The driven pulley of a belt-driven rotary axis. All axial distances start at the face of the spacer that it is clamped against.

- Belt: HTD, 5 mm pitch, 15 mm wide, running from 1.5 to 16.5 mm. The motor's pulley has 10 teeth and the reduction is 6:1.
- Spindle: 29.97 mm, with a key 6 mm wide and 14 mm long whose top is 16.5 mm from the axis.
- Spacer: 35 mm outside.
- A tab washer and locknut, 45 mm across, clamp at 15 mm. A spanner must reach the nut.
- Two belt flanges, 1 mm sheet rings with an 86 mm bore, must be held with their inner faces at 1 and 17 mm.
- Torque up to 11.3 N m, in both directions.
- One per unit, 1,000 units a year.

Six times ten teeth makes 60, so the rim is 94.35 mm across. I turn it from 6061, broach the keyway and mill the grooves. They are 2.16 mm deep with tips rounded to 0.48 mm, to spare the belt.

At 11.3 N m the key pushes with 11.3 / 0.015 = 753 N. On about 8 x 1.8 mm of straight flank that is 52 MPa, which aluminium bears.

The nut clamps at 15 mm but the belt track runs on to 17 mm, so the nut's side has an 80 mm recess, which also gives the spanner room. On the other side a 43 mm hub meets the spacer.

The flanges sit on 85.6 mm shoulders. A lip 0.8 mm thick is staked over each, reaching 87.2 mm, so they need no screws.

CAD program (CadQuery, mm):

```python
"""Spindle pulley. As delivered, with both lips staked over the flanges; or with the lips still upright.

z = 0 is the end of the teeth on the spacer's side, 1 mm from the spacer's face; z runs toward the nut.
"""

import math
import cadquery as cq

EDGE = 0.5  # usual chamfer and lead-in
BEARING_ID = 30
BELT_PITCH = 5
CORD_LINE = 0.572
LARGE_TEETH, SMALL_TEETH = 60, 10
BELT_MODULE = BELT_PITCH / math.pi
GROOVE_DEPTH, GROOVE_TIP_R = 2.16, 0.48
GROOVE_FORM = {LARGE_TEETH: (1.52, 7), SMALL_TEETH: (1.56, 18)}  # root radius and flank angle: close on the large pulley, opened on the small one for the tooth's swing
LARGE_R = LARGE_TEETH * BELT_MODULE / 2
TRACK_W = 16
CHEEK_T = 1
CHEEK_SEAT_D, LIP, LIP_UPRIGHT_W, LIP_UPRIGHT_H = 85.6, 0.8, 1.2, 0.55  # the lip is staked over the flange
PULLEY_RECESS_D, PULLEY_HUB_D, PULLEY_HUB_PROUD, PULLEY_RECESS_FLOOR = 80, 43, 1, 1.5
PULLEY_NUT_FACE = 14
KEY_W = 6
KEYWAY_TOP = 16.7


def sin(degrees):
    return math.sin(math.radians(degrees))


def cos(degrees):
    return math.cos(math.radians(degrees))


def polar(r, degrees, centre=(0, 0)):
    return (centre[0] + r * cos(degrees), centre[1] + r * sin(degrees))


def groove_flank(teeth):
    """Half of the groove on +X: the centres of its root and of the tooth's tip, where the flank leaves each, and where the tip meets the rim."""
    rim, (root_r, flank) = teeth * BELT_MODULE / 2 - CORD_LINE, GROOVE_FORM[teeth]
    root = (rim - GROOVE_DEPTH + root_r, 0)
    run = math.sqrt((rim - GROOVE_TIP_R) ** 2 - (root_r + GROOVE_TIP_R - root[0] * sin(flank)) ** 2) - root[0] * cos(flank)
    low = polar(root_r, 90 + flank, root)
    high = polar(run, flank, low)
    tip = polar(GROOVE_TIP_R, 90 + flank, high)
    return root, tip, low, high, tuple(v * rim / (rim - GROOVE_TIP_R) for v in tip)


def pulley_grooves(teeth, width):
    """Round grooves between rounded tips; one lies on +X."""
    root, _, low, high, top = groove_flank(teeth)
    groove = (
        cq.Workplane("XY")
        .moveTo(*low)
        .threePointArc((root[0] - GROOVE_FORM[teeth][0], 0), (low[0], -low[1]))
        .lineTo(high[0], -high[1])
        .radiusArc((top[0], -top[1]), GROOVE_TIP_R)
        .lineTo(top[0] + 1, -top[1])
        .lineTo(top[0] + 1, top[1])
        .lineTo(*top)
        .radiusArc(high, GROOVE_TIP_R)
        .close()
        .extrude(width)
        .val()
    )
    return cq.Workplane("XY").polarArray(0, 0, 360, teeth).eachpoint(lambda loc: groove.moved(loc))


staked = True

rim, seat, recess, hub, bore = LARGE_R - CORD_LINE, CHEEK_SEAT_D / 2, PULLEY_RECESS_D / 2, PULLEY_HUB_D / 2, BEARING_ID / 2
face = -CHEEK_T - LIP
if staked:
    lip = [(recess, face), (seat + LIP, face), (seat + LIP, -CHEEK_T), (seat, -CHEEK_T), (seat, 0), (rim, 0)]
else:
    lip = [(recess, face), (seat - LIP_UPRIGHT_W, face), (seat - LIP_UPRIGHT_W, face - LIP_UPRIGHT_H), (seat, face - LIP_UPRIGHT_H), (seat, 0), (rim, 0)]

# The section of the turned shape, as (radius, z)
section = [
    (bore, EDGE - PULLEY_HUB_PROUD), (bore + EDGE, -PULLEY_HUB_PROUD), (hub, -PULLEY_HUB_PROUD), (hub, PULLEY_RECESS_FLOOR), (recess, PULLEY_RECESS_FLOOR),
    *lip, *[(r, TRACK_W - z) for r, z in reversed(lip)],
    (recess, PULLEY_NUT_FACE), (bore + EDGE, PULLEY_NUT_FACE), (bore, PULLEY_NUT_FACE - EDGE),
]
keyway = cq.Workplane("XY").box(KEYWAY_TOP, KEY_W, 2 * TRACK_W, centered=(False, True, True))

pulley = (
    cq.Workplane("XZ")
    .polyline(section)
    .close()
    .revolve(360, (0, 0, 0), (0, 1, 0))
    .cut(pulley_grooves(LARGE_TEETH, TRACK_W))
    .cut(keyway)
)

result = pulley
```
